- Hinge pin for a hanging sensor arm under a survey drone. The arm swings 62° at each take-off and landing.
- A magnetometer comes close to it when folded, so it must not be magnetic.
- Positions along the pin, from the outer face of the first cheek:
  - cheek, printed plastic, 6 mm hole: 0 to 7.8 mm
  - two plastic bushes in the arm, 6 mm bore: 8 to 14 and 34 to 40 mm
  - second cheek: 40.2 to 45 mm
  - fixed pulley, 6.2 mm bore: 45 to 52 mm
- The cheeks must not be squeezed onto the arm, however hard the pin is tightened.
- Load: a sideways shove on the sensor tilts the arm on the pin with 15.5 N m.
- Rain and dust; removable with hand tools; 300 a year.

Brass answers the magnetic limit, does not rust and turns quickly, so the pin is turned from C360 bar in one piece with its head.

The body is 5.96 mm across, a running fit in the 6 mm bushes. The tilting load acts as about 400 N on each cheek, 7 mm from the middle of the nearest bush. 400 x 7.1 / 20.8 mm³ is about 140 MPa, under half of the yield of hard-drawn brass bar.

The length settles the squeezing. The stack is 52 mm and the shoulder lies at 52.2 mm, so a washer and an M4 nut tighten on the shoulder and leave 0.2 mm of float, whatever the torque. A plain 4 mm land, 0.5 mm long, centres the washer before a relief groove and the thread begin.

The head is 11 mm across and 3 mm thick, which spreads the end load on the printed cheek. On a plain round head a hand tool finds no hold and the pin spins with the nut, both when it is fitted and when it is removed. So the head has a screwdriver slot across its outer face, 1.6 mm wide and 1.5 mm deep, which is milled after turning and leaves 1.5 mm of brass under it.

The part in build123d (millimetres):

```python
"""Root pin."""

import math
from build123d import *

ROOT_CHEEKS = (-24, 21)
PIVOT_D = 6
PIVOT_THREAD_L = 7.5
PIVOT_FLOAT = 0.2
PULLEY_FACE = 28
PIN_SLOT = (1.6, 1.5)  # width and depth; a screwdriver holds the pin against its nut


def rounded(corners, inset=0.0):
    """A face through anticlockwise corners (x, y, radius), moved in by inset."""
    marks = []
    for before, (x, y, r), after in zip(corners[-1:] + corners[:-1], corners, corners[1:] + corners[:1]):
        here = Vector(x, y)
        a, b = (here - Vector(*before[:2])).normalized(), (Vector(*after[:2]) - here).normalized()
        turn = math.atan2(a.cross(b).Z, a.dot(b))
        here += Vector(-a.Y - b.Y, a.X + b.X).normalized() * (inset / math.cos(turn / 2))
        r = r and max(r - inset * math.copysign(1, turn), 0.5)
        run = r * math.tan(abs(turn) / 2)
        marks.append((here - a * run, here + (b - a).normalized() * (r / math.cos(turn / 2) - r), here + b * run))
    edges = []
    for arc, following in zip(marks, marks[1:] + marks[:1]):
        if (arc[0] - arc[2]).length > 1e-6:
            edges.append(Edge.make_three_point_arc(*arc))
        edges.append(Edge.make_line(arc[2], following[0]))
    return Face(Wire(edges))


def turned(profile):
    """A body of revolution about z through (radius, z) or (radius, z, corner radius)."""
    with BuildPart() as body:
        revolve(Plane.XZ * rounded([(*p, 0)[:3] for p in profile]), Axis.Z)
    return body.part


PIN_SHOULDER = PULLEY_FACE + PIVOT_FLOAT
ROOT_PIN_L = PIN_SHOULDER - ROOT_CHEEKS[0]


def pivot_profile(length):
    """A headed pin; its M4 nut's washer is centred on a plain land and seats on the shoulder, so the cheeks aren't pinched."""
    r, end = PIVOT_D / 2 - 0.02, length + PIVOT_THREAD_L
    return [(5, -3), (5.5, -2.5), (5.5, 0), (r, 0), (r, length - 0.2), (r - 0.2, length), (2, length), (2, length + 0.5),
            (1.5, length + 0.5), (1.5, length + 1.6), (2, length + 1.6), (2, end - 0.5), (1.5, end)]


length = ROOT_PIN_L

with BuildPart() as pin:
    add(turned([(0, -3), *pivot_profile(length), (0, length + PIVOT_THREAD_L)]))
    with Locations((0, 0, -3)):  # half of the box lies outside the head
        Box(12, PIN_SLOT[0], 2 * PIN_SLOT[1], mode=Mode.SUBTRACT)

result = pin.part
```
